This part closes the front of a 60 mm servo motor, carries the front bearing and bolts the motor to a machine. Z counts rearward from the mounting face.
- Machine: bore for a 50 h7 pilot, 3 mm deep; four M5 screws on a 70 mm circle, at 45°; 60 mm square of room.
- Housing: front end at z = 6, bore 55 H7, four M3 threads at x ±26.5, y ±16. Their screw heads, 5.5 across and 3 high, must lie below the mounting face.
- Bearing 15 × 28 × 7 from z = 5, its front placed within 0.05; it locates the rotor both ways.
- Shaft seal 14 × 25 × 4 from z = -1.5.
- Windings from z = 11.6, between diameters 34 and 51.6; their insulators reach in to diameter 33.3 from z = 12.2. Stator face at z = 15.8 outside diameter 31, give or take 0.25. Rotor: 27 across from z = 14.8, 30.2 from z = 16.
- Load: 350 N across on the bearing; along the shaft 80 N toward the front, preload included, or 50 N toward the rear.
- Coolant spray, IP65. 20,000 a year.

The shield must align pilot, seal, bearing and housing on one axis. I die-cast it in A380 and turn those faces.

The flange is 6 mm thick. Notches 3.7 deep sink the M3 heads 0.7 below the face and leave 2.3 of metal under them. A spigot of 54.97, 4.5 long, centres the housing. Its 52.6 groove squeezes a 1.5 O-ring by 0.3, a fifth.

The bearing seats on a shoulder with a 24 mm bore, which touches only the outer ring. The seat is 28.02, for bonding the ring in. A groove for a 28 mm circlip backs it up, with 2.1 of metal behind, so the boss ends at z = 15.55. Its outer edge is chamfered 0.7, which keeps the flat end inside the stator's 31 mm bore.

The boss is 32 across at its end and clears the windings. Between boss and spigot the casting is hollow, with eight 2 mm ribs.

The model, in build123d:

```python
"""Front shield."""

import functools
import math
from build123d import *

FLANGE, FLANGE_T, FLANGE_CORNER, FLANGE_BREAK, FLANGE_DRAFT = 59.6, 6, 3.5, 0.5, 1.5
FLANGE_REAR_BREAK = 0.3  # cast on the flange's rear edge
FLANGE_PARTING = FLANGE_T - FLANGE_REAR_BREAK
PILOT_D, PILOT_H, PILOT_ROOT = 50, 3, 0.4
MOUNT_PCD, MOUNT_HOLE = 70, 5.5
TIE_X = 26.5
TIE_Y = 16
TIE_HOLE = 3.4
NOTCH_W, NOTCH_DEPTH, NOTCH_DRAFT = 6.4, 3.7, 4
STOCK = 0.5  # on cast faces that are machined
LEAD_IN = 0.5
SEAL_OD = 25
SEAL_W = 4
SEAL_Z = -1.5
FRONT_OD = 28
FRONT_W = 7
FRONT_Z = 5
FRONT_SEAT = 28.02  # the outer ring is bonded in with retaining compound
SHOULDER_BORE = 24  # bears on the outer ring only
BORE_CLIP_T, BORE_CLIP_GROOVE, BORE_CLIP_SLOT = 1.2, 29.4, 1.3  # DIN 472 28 x 1.2
SHIM_T = 0.2  # DIN 988, between bearing and circlip; chosen from 0.1 to 0.5 at assembly to take up the circlip's play
BORE_CLIP_Z = FRONT_Z + FRONT_W + SHIM_T
BORE_CLIP_PLAY = 0.05  # left by the shim, so that the ring springs home: the bearing seats on its shoulder, and the ring only catches knocks
BORE_GROOVE_Z = BORE_CLIP_Z + BORE_CLIP_T + BORE_CLIP_PLAY - BORE_CLIP_SLOT
SPIGOT_D, SPIGOT_BORE, SPIGOT_END = 54.97, 48, 10.5
RING_GROOVE_D, RING_GROOVE_W, RING_GROOVE_Z = 52.6, 2, 7.2
BORE_CLIP_MARGIN = 2.1  # DIN 472: metal behind the groove
FRONT_BOSS_D, FRONT_BOSS_END, FRONT_BOSS_BREAK, HOLLOW_FLOOR = 32, BORE_GROOVE_Z + BORE_CLIP_SLOT + BORE_CLIP_MARGIN, 0.7, 3
RIBS, RIB_T, RIB_TOP = 8, 2, 7
INNER_DRAFT = 3.5
STACK_Z = 16
SHAFT_BREAK = 0.3
UP = (Align.CENTER, Align.CENTER, Align.MIN)


def tan(degrees):
    return math.tan(math.radians(degrees))


def corner_spots(x, y):
    return [(x, y), (-x, y), (-x, -y), (x, -y)]


def section(points):
    """Half section (radius, z) of a round body; a third number rounds that corner."""
    with BuildSketch(Plane.XZ) as half:
        Polygon(*[p[:2] for p in points], align=None)
        for r, z, radius in (p for p in points if len(p) == 3):
            fillet(half.vertices().sort_by_distance((r, z, 0))[0], radius)
    return half.sketch


def drafted(outline, amount, angle):
    """The outline extruded, with its sides leaning in by the angle (out, if negative)."""
    with BuildPart() as prisms:
        for face in outline.faces():
            way = face.normal_at() * math.copysign(1, amount)
            with BuildPart() as prism:
                extrude(face, amount)
                draft([side for side in prism.faces() if abs(side.normal_at().dot(way)) < 0.5], Plane(face.center(), z_dir=way), angle)
    return prisms.part


def flange_outline(z):
    inset = (FLANGE_PARTING - z) * tan(FLANGE_DRAFT)
    with BuildSketch(Plane.XY.offset(z)) as outline:
        Rectangle(FLANGE - 2 * inset, FLANGE - 2 * inset)
        chamfer(outline.vertices(), FLANGE_CORNER - inset * (2 - math.sqrt(2)))
    return outline.sketch


def notch_outlines(z):
    width = NOTCH_W + 2 * (NOTCH_DEPTH - z) * tan(NOTCH_DRAFT)
    with BuildSketch(Plane.XY.offset(z)) as outline:
        with Locations(*corner_spots(TIE_X + NOTCH_W, TIE_Y)):
            SlotCenterToCenter(2 * NOTCH_W, width)
    return outline.sketch


@functools.cache
def shield_casting():
    """As cast: stock on face, pilot, spigot and bores. Both edges of the flange are chamfered through the stock, so that facing leaves them broken."""
    lean, back, top = tan(INNER_DRAFT), FLANGE_T + STOCK, FRONT_BOSS_END + STOCK
    pilot, spigot, boss, nose = PILOT_D / 2 + STOCK, SPIGOT_D / 2 + STOCK, FRONT_BOSS_D / 2, -PILOT_H - STOCK
    rim = SPIGOT_END + STOCK
    with BuildPart() as casting:
        add(drafted(flange_outline(FLANGE_PARTING), FLANGE_BREAK - FLANGE_PARTING, FLANGE_DRAFT))
        add(drafted(flange_outline(FLANGE_PARTING), back - FLANGE_PARTING, 45))
        add(drafted(flange_outline(FLANGE_BREAK), -FLANGE_BREAK - STOCK, 45))
        add(drafted(notch_outlines(NOTCH_DEPTH), FLANGE_BREAK - NOTCH_DEPTH, -NOTCH_DRAFT), mode=Mode.SUBTRACT)
        add(drafted(notch_outlines(FLANGE_BREAK), -FLANGE_BREAK - STOCK, -45), mode=Mode.SUBTRACT)
        revolve(section([(0, nose), (pilot, nose), (pilot + PILOT_H * lean, -STOCK), (0, -STOCK)]), Axis.Z)
        revolve(section([(0, back), (spigot + (rim - back) * lean, back), (spigot, rim), (0, rim)]), Axis.Z)
        revolve(section([(0, rim), (boss + (top - rim) * lean, rim), (boss, top), (0, top)]), Axis.Z)
        revolve(section([(boss + (top - rim) * lean, rim), (boss + (top - HOLLOW_FLOOR) * lean, HOLLOW_FLOOR, 1.5),
                         (SPIGOT_BORE / 2 - (rim - HOLLOW_FLOOR) * lean, HOLLOW_FLOOR, 1.5), (SPIGOT_BORE / 2, rim)]), Axis.Z, mode=Mode.SUBTRACT)
        with BuildSketch(Plane.XY.offset(RIB_TOP), mode=Mode.PRIVATE) as ribs:
            with PolarLocations((FRONT_BOSS_D + SPIGOT_BORE) / 4, RIBS):
                Rectangle((SPIGOT_BORE - FRONT_BOSS_D) / 2, RIB_T)
        add(drafted(ribs.sketch, HOLLOW_FLOOR - RIB_TOP - STOCK, -INNER_DRAFT - 1))
        # cored bores for seal and bearing, which meet under the shoulder
        neck, seat, waist = SHOULDER_BORE / 2 - STOCK, FRONT_OD / 2 - STOCK, SEAL_Z + SEAL_W
        revolve(section([(0, nose), (neck + (waist - nose) * lean, nose), (neck, waist - STOCK), (neck - lean, waist), (neck, FRONT_Z + STOCK),
                         (seat - (top - FRONT_Z) * lean, FRONT_Z + STOCK), (seat, top), (0, top)]), Axis.Z, mode=Mode.SUBTRACT)
    return casting.part


far, pilot, spigot, seal, seat = FLANGE, PILOT_D / 2, SPIGOT_D / 2, SEAL_OD / 2, FRONT_SEAT / 2
groove, clip, small = RING_GROOVE_D / 2, BORE_GROOVE_Z, SHAFT_BREAK
with BuildPart() as shield:
    add(shield_casting())
    # turned from the front: mounting face and pilot
    revolve(section([(0, -PILOT_H), (pilot - small, -PILOT_H), (pilot, small - PILOT_H), (pilot, 0, PILOT_ROOT), (far, 0), (far, -FLANGE_T), (0, -FLANGE_T)]), Axis.Z, mode=Mode.SUBTRACT)
    # turned from the rear: spigot with its O-ring groove
    revolve(section([(far, FLANGE_T), (spigot, FLANGE_T), (spigot, RING_GROOVE_Z), (groove, RING_GROOVE_Z), (groove, RING_GROOVE_Z + RING_GROOVE_W),
                     (spigot, RING_GROOVE_Z + RING_GROOVE_W), (spigot, SPIGOT_END - LEAD_IN), (spigot - LEAD_IN, SPIGOT_END), (SPIGOT_BORE / 2 - 1, SPIGOT_END),
                     (FRONT_BOSS_D / 2 + 1, FRONT_BOSS_END - FRONT_BOSS_BREAK - 1), (FRONT_BOSS_D / 2 - FRONT_BOSS_BREAK, FRONT_BOSS_END), (0, FRONT_BOSS_END),
                     (0, STACK_Z + 1), (far, STACK_Z + 1)]), Axis.Z, mode=Mode.SUBTRACT)
    # seal bore, shoulder, bearing seat and circlip groove
    revolve(section([(0, -PILOT_H), (seal + LEAD_IN, -PILOT_H), (seal, LEAD_IN - PILOT_H), (seal, SEAL_Z + SEAL_W), (SHOULDER_BORE / 2, SEAL_Z + SEAL_W),
                     (SHOULDER_BORE / 2, FRONT_Z), (seat, FRONT_Z), (seat, clip), (BORE_CLIP_GROOVE / 2, clip), (BORE_CLIP_GROOVE / 2, clip + BORE_CLIP_SLOT),
                     (seat, clip + BORE_CLIP_SLOT), (seat, FRONT_BOSS_END - small), (seat + small, FRONT_BOSS_END), (0, FRONT_BOSS_END)]), Axis.Z, mode=Mode.SUBTRACT)
    with PolarLocations(MOUNT_PCD / 2, 4, 45):
        Cylinder(MOUNT_HOLE / 2, FLANGE_T, align=UP, mode=Mode.SUBTRACT)
    with Locations(*corner_spots(TIE_X, TIE_Y)):
        Cylinder(TIE_HOLE / 2, FLANGE_T, align=UP, mode=Mode.SUBTRACT)

result = shield.part
```
